Please design the shaft that turns an AGV's drive wheel and carries the three planet gears that drive it. Datum is the plane where the wheel hub is clamped; plus runs inward.

- Wheel hub: 20 mm bore from 0 to −17.5, with a 6 × 6 × 14 key. An M8 × 35 screw with its head at −23.5 clamps everything at 22 kN.
- On the shaft from 0: a sleeve to 8, a taper roller bearing (20 mm bore) to 23, a spacer to 27, and a second such bearing to 42. The clamp load ends there.
- Planets: three, evenly spaced, 13.5 mm from the axis, on hardened 6 × 16 mm pins. The pins stand 9.5 mm out from a face at 52.
- The housing bore around the planet end is 42 mm.

Torque peaks at 23 N m. Bending reaches 82 N m at the outer bearing. The planets share load only if their pins run true to the bearings. 300 a year.

Pins that run true to the bearings argue for one piece, so shaft and planet carrier are turned together from 42CrMo4 bar tempered to 30 HRC. Journal and wheel seat are then ground in one holding.

The wheel seat is 19.98 mm, so the hub slides on. The journal is 20.01 mm and grips the bearing rings. A 28 mm shoulder at 42 takes the clamp load, with a grinding relief in front of it.

The carrier is a disc 40 mm across and 8 mm thick, inside the 42 mm bore. Its three pin holes are 0.03 mm under size and hold 6.5 mm of each pin.

The seat ends at −17, half a millimetre short of the hub's face, so the screw clamps the hub. The screw runs free for the first 16 mm and has length to stretch; the thread lies deeper.

At the outer bearing the bored section has a modulus of about 765 mm³. There, 82 N m gives 107 MPa, well within this steel.

CAD program (CadQuery, mm):

```python
"""Output shaft. One piece with the planet carrier.

Origin: the wheel end, at -17 from the plane where the hub is clamped; +Z runs inward.
"""

import math
import cadquery as cq

LEAD = 0.5  # lead-in and edge chamfer
BREAK = 0.3  # the same on small pieces
SLIP, SEAT, PRESS = 0.02, 0.01, 0.03  # off a sliding pilot; on a bearing seat (m5); on a press fit
TIGHT = 0.01  # off a ground bore that grips a bearing seat or a needle cup (N6)
RELIEF_W, RELIEF_DEPTH = 1.3, 0.2  # grinding relief at a shoulder
PITCH = {3: 0.5, 4: 0.7, 5: 0.8, 6: 1, 8: 1.25}
TAP_DRILL = {3: 2.5, 4: 3.3, 5: 4.2, 6: 5, 8: 6.8}
DRILL_POINT = 140
RUN_OUT = 3  # pitches of plain hole under a blind thread
REAM_STOCK = 0.2
OUTPUT_BEARING = (20, 42, 15)  # taper roller bearing 32004 X
SHAFT_SEAL = (30, 42, 7)  # DIN 3760 A
WHEEL_KEY = (6, 14, 3.5, 2.8)
PLANET_PIN = (6, 16, 6.5)  # ground to h5, the raceway of an HK0609
HUB_BORE = OUTPUT_BEARING[0]
BLOCK_T = 45
MODULE = 0.6
SUN_TEETH, PLANET_TEETH, PLANETS = 18, 27, 3
ORBIT = MODULE * (SUN_TEETH + PLANET_TEETH) / 2
NOSE_SEAT_DEPTH = 37
SEAL_SLEEVE = (OUTPUT_BEARING[0] - TIGHT, SHAFT_SEAL[0], 8)  # bore, outside, length
BEARING_SPACER = (20.1, 26, 4)  # between the inner rings, ground to suit each pair for 0.02 of preload as pressed and clamped
WHEEL_SEAT_L = 17
WHEEL_FREE_D, WHEEL_FREE_L, WHEEL_THREAD_L = 8.5, 16, 31  # the screw runs free under the key, so that it has length to stretch
SHOULDER_D, SHOULDER_L = 28, 2
CARRIER_D, CARRIER_T = 40, 8
CASE_X = BLOCK_T / 2
NOSE_X = CASE_X - NOSE_SEAT_DEPTH
SHAFT_X = NOSE_X - WHEEL_SEAT_L
OUTER_BEARING_X = NOSE_X + SEAL_SLEEVE[2]
SPACER_X = OUTER_BEARING_X + OUTPUT_BEARING[2]
INNER_BEARING_X = SPACER_X + BEARING_SPACER[2]
SHOULDER_X = INNER_BEARING_X + OUTPUT_BEARING[2]
CARRIER_FACE_X = SHOULDER_X + SHOULDER_L + CARRIER_T


def relief(d, shoulder, way):
    """A grinding relief in the seat d, which lies before (way -1) or after (way 1) its shoulder."""
    root = d - 2 * RELIEF_DEPTH
    return [(root, shoulder), (root, shoulder + way * RELIEF_W), (d, shoulder + way * RELIEF_W)][::way]


JOURNAL_D = OUTPUT_BEARING[0] + SEAT
SHOULDER_Z = SHOULDER_X - SHAFT_X
CARRIER_Z = SHOULDER_Z + SHOULDER_L
SHAFT_L = CARRIER_FACE_X - SHAFT_X
SHAFT_OUTSIDE = [
    (HUB_BORE - SLIP, 0), (HUB_BORE - SLIP, WHEEL_SEAT_L), (JOURNAL_D, WHEEL_SEAT_L + BREAK),
    *relief(JOURNAL_D, SHOULDER_Z, -1), (SHOULDER_D, SHOULDER_Z), (SHOULDER_D, CARRIER_Z),
    (CARRIER_D, CARRIER_Z), (CARRIER_D, SHAFT_L)]
WHEEL_KEY_AT = WHEEL_SEAT_L / 2  # middle of the keyway, from the shaft's wheel end


def turned(outside):
    """A solid piece turned about Z, from the diameters along it."""
    corners = [(0, outside[0][1])] + [(d / 2, z) for d, z in outside]
    if outside[-1][0] > 0:
        corners.append((0, outside[-1][1]))
    return cq.Workplane("XZ").polyline(corners).close().revolve(360, (0, 0, 0), (0, 1, 0))


# The wheel screw's hole: free bore, thread, pilot and the drill's point
pilot = TAP_DRILL[8]
pilot_end = WHEEL_THREAD_L + RUN_OUT * PITCH[8]
point = pilot / 2 / math.tan(math.radians(DRILL_POINT / 2))
screw_hole = turned([
    (WHEEL_FREE_D + 2 * LEAD, 0), (WHEEL_FREE_D, LEAD), (WHEEL_FREE_D, WHEEL_FREE_L),
    (8, WHEEL_FREE_L), (8, WHEEL_THREAD_L), (pilot, WHEEL_THREAD_L), (pilot, pilot_end), (0, pilot_end + point)])

# A closed keyway on the +X side
keyway = (
    cq.Workplane("YZ", origin=(HUB_BORE / 2 - WHEEL_KEY[2], 0, WHEEL_KEY_AT))
    .slot2D(WHEEL_KEY[1], WHEEL_KEY[0], 90)
    .extrude(WHEEL_KEY[0])
)

shoulder_corner = cq.selectors.BoxSelector(
    (-SHOULDER_D, -SHOULDER_D, CARRIER_Z - LEAD / 2 - BREAK),
    (SHOULDER_D, SHOULDER_D, CARRIER_Z + LEAD / 2),
    boundingbox=True,
)
shoulder_corner = cq.selectors.BoxSelector(
    (-SHOULDER_D / 2 - 1, -SHOULDER_D / 2 - 1, CARRIER_Z - LEAD),
    (SHOULDER_D / 2 + 1, SHOULDER_D / 2 + 1, CARRIER_Z + LEAD),
    boundingbox=True,
) if False else cq.selectors.BoxSelector(
    (-SHOULDER_D / 2 - 1, -SHOULDER_D / 2 - 1, CARRIER_Z - LEAD),
    (SHOULDER_D / 2 + 1, SHOULDER_D / 2 + 1, CARRIER_Z + LEAD),
    boundingbox=True,
)

result = (
    turned(SHAFT_OUTSIDE)
    .edges(shoulder_corner).fillet(LEAD)
    .faces("<Z").edges().chamfer(LEAD)
    .edges(cq.selectors.RadiusNthSelector(-1)).chamfer(LEAD)
    .cut(screw_hole)
    .cut(keyway)
    .faces(">Z").workplane(origin=(0, 0, 0))
    .polarArray(ORBIT, 0, 360, PLANETS)
    .cboreHole(PLANET_PIN[0] - REAM_STOCK, PLANET_PIN[0] - PRESS, PLANET_PIN[2], PLANET_PIN[2] + LEAD)
    .faces(">Z").edges(cq.selectors.RadiusNthSelector(0)).chamfer(BREAK)
)
```
